A drone's rotor blade is held at its root and must fold straight down for carrying. The piece that holds it swings in a fork 14 mm wide, on a 4 mm pin with two flanged bushes (5.5 mm outside, 6 long, flanges 0.75 thick) and a spring washer that takes 0.6 mm. Measured from the pin, the fork's rounded end is 4 mm outboard, and its floor lies 2.6 mm below, from 6 to 13.5 mm inboard. The blade root is flat, 4.4 mm thick and 18 wide, with a round end of 9 mm radius about a 3.1 mm hole, which must stand 25 mm outboard. At 2,750 rpm the blade pulls with 410 N. In flight it rises up to 11.5 degrees and must not touch a stop; beyond that it should. Make 800 a year, for outdoor use.

The pull is steady and the swing large, so the strength has to sit in a short tongue. I mill it from 7075-T6 and ream the bush hole.

- Tongue: 14 - 0.6 - 2 x 0.75 = 11.9 mm wide and 8 high. Beside the 5.5 mm hole, 30 mm² is left. With the grip's own 70 N the load is 480 N, or 16 MPa.
- Shoulder: it starts 5 mm from the pin, so it passes the fork's end by at least 1 mm through the whole fold.
- Heel: it reaches 12 mm inboard and is cut at an angle, so that it lies flat on the fork's floor at 14 degrees up. That leaves 2.5 degrees beyond the blade's highest flapping.
- Slot: 4.45 mm, for 0.05 mm of play on the root. It lies 0.4 mm high, which leaves the lower cheek 3.2 mm, a full diameter of M3 thread. One bolt from above clamps the blade.
- The nose narrows to 14 mm round the bolt.

CAD program (build123d, mm):

```python
"""Grip."""

from collections import namedtuple
from math import cos, radians, sin, tan
from build123d import *

PITCH = {2: 0.4, 2.5: 0.45, 3: 0.5}
FORK_W = 14
FORK_FLOOR_Z = -2.6
WAVE_GAP = 0.6
FOLD_BUSH, FOLD_FLANGE = (5.5, 6), (8, 0.75)
FLAP = 14  # a grip rises so far to its stop; in flight the blade cones 2.5 degrees and flaps 9 about that, clear of it
TONGUE_W, TONGUE_H, HEEL_L, HEEL_STEP = FORK_W - WAVE_GAP - 2 * FOLD_FLANGE[1], 8, 12, 4.5
GRIP_W, GRIP_H, GRIP_END_H, GRIP_NOSE_R = 21, 11, 10, 7
GRIP_SHOULDER, GRIP_TAPER, GRIP_SLOT_X, BOLT_X = 5, (12, 22), 14, 25
ROOT_RISE, ROOT_PLAY = 0.4, 0.05  # the slot lies high, to leave the tapped cheek a diameter of thread
ROOT_T = 4.4
UP = (Align.CENTER, Align.CENTER, Align.MIN)
Bore = namedtuple("Bore", "at way d depth kind sink", defaults=("drill", 0))  # kind: drill, ream, tap, blind tap


def polar(r, turn, z=None):
    xy = (r * cos(radians(turn)), r * sin(radians(turn)))
    return xy if z is None else (*xy, z)


def facing(at, way):
    """A place whose z points that way."""
    return Location(Plane(at, z_dir=way))


def outline(points, plane=Plane.XZ):
    """A closed outline. A third number rounds that corner; ("arc", x, y) is a point on an arc between its neighbours."""
    with BuildSketch() as sketch:
        with BuildLine():
            ring = [*points, points[0]]
            for k, (a, b) in enumerate(zip(ring, ring[1:])):
                if b[0] == "arc":
                    ThreePointArc(a[:2], b[1:], ring[k + 2][:2])
                elif a[0] != "arc":
                    Line(a[:2], b[:2])
        make_face()
        for x, y, r in (p for p in points if len(p) == 3 and p[0] != "arc"):
            fillet(sketch.vertices().sort_by_distance((x, y, 0))[0], r)
    return plane * sketch.sketch


def rod(at, way, d, length, mode=Mode.ADD):
    with Locations(facing(at, way)):
        Cylinder(d / 2, length, align=UP, mode=mode)


def block(xs, ys, zs, mode=Mode.ADD, turn=0):
    with Locations(Rot(0, 0, turn) * Pos(sum(xs) / 2, sum(ys) / 2, sum(zs) / 2)):
        Box(abs(xs[1] - xs[0]), abs(ys[1] - ys[0]), abs(zs[1] - zs[0]), mode=mode)


def drill(bores):
    """Holes by their mouths. Threads are plain at the major diameter; under a blind one the tap drill runs on three pitches."""
    for b in bores:
        rod(b.at, b.way, b.d, b.depth, Mode.SUBTRACT)
        if b.kind == "blind tap":
            rod(b.at, b.way, b.d - PITCH[b.d], b.depth + 3 * PITCH[b.d], Mode.SUBTRACT)
        if b.sink:
            with Locations(facing(b.at, b.way)):
                Cone(b.sink / 2, b.d / 2, (b.sink - b.d) / 2, align=UP, mode=Mode.SUBTRACT)


def corners_near(sketch, points):
    return [sketch.vertices().sort_by_distance((*p, 0))[0] for p in points]


GRIP_SLOT_Z = (ROOT_RISE - ROOT_T / 2, ROOT_RISE + ROOT_T / 2 + ROOT_PLAY)
GRIP_PIN_HOLE = Bore((0, TONGUE_W / 2, 0), (0, -1, 0), FOLD_BUSH[0], TONGUE_W, "ream")
HEEL = [(-x, FORK_FLOOR_Z / cos(radians(FLAP)) + x * tan(radians(FLAP))) for x in (HEEL_STEP, HEEL_L)]  # it lies flat on the fork's floor at the stop
GRIP_BOLT_HOLES = [Bore((BOLT_X, 0, GRIP_END_H / 2), (0, 0, -1), 3.1, GRIP_END_H / 2), Bore((BOLT_X, 0, 0), (0, 0, -1), 3, GRIP_END_H / 2, "tap")]

end = BOLT_X + GRIP_NOSE_R
top = [(GRIP_SHOULDER, TONGUE_H / 2), (GRIP_SHOULDER, GRIP_H / 2), (GRIP_TAPER[0], GRIP_H / 2), (GRIP_TAPER[1], GRIP_END_H / 2), (end + 1, GRIP_END_H / 2)]
heel = [(-HEEL_STEP, -TONGUE_H / 2), *HEEL, (-HEEL_L, TONGUE_H / 2)]
with BuildPart() as grip:
    with BuildSketch() as plan:
        with Locations((BOLT_X, 0)):
            Circle(GRIP_NOSE_R)
        with Locations(((GRIP_SHOULDER + 1 + GRIP_TAPER[0]) / 2, 0)):
            Rectangle(GRIP_TAPER[0] - GRIP_SHOULDER - 1, GRIP_W)
        flank = 15
        x, y = polar(GRIP_NOSE_R, 90 - flank)
        Polygon((GRIP_TAPER[0], -GRIP_W / 2), (BOLT_X + x, -y), (BOLT_X + x, y), (GRIP_TAPER[0], GRIP_W / 2))
        Polygon((GRIP_SHOULDER + 1, GRIP_W / 2), (GRIP_SHOULDER + 0.5, TONGUE_W / 2), (-HEEL_L, TONGUE_W / 2), (-HEEL_L, -TONGUE_W / 2),
                (GRIP_SHOULDER + 0.5, -TONGUE_W / 2), (GRIP_SHOULDER + 1, -GRIP_W / 2))
        fillet(corners_near(plan, [(GRIP_SHOULDER + 0.5, s * TONGUE_W / 2) for s in (1, -1)]), 1.6)
    extrude(amount=GRIP_H / 2, both=True)
    extrude(outline(top + [(x, -z) for x, z in top[::-1]] + heel), GRIP_W, both=True, mode=Mode.INTERSECT)
    block((GRIP_SLOT_X, end + 1), (-GRIP_W, GRIP_W), GRIP_SLOT_Z, Mode.SUBTRACT)
    drill([GRIP_PIN_HOLE, *GRIP_BOLT_HOLES])

result = grip.part
```
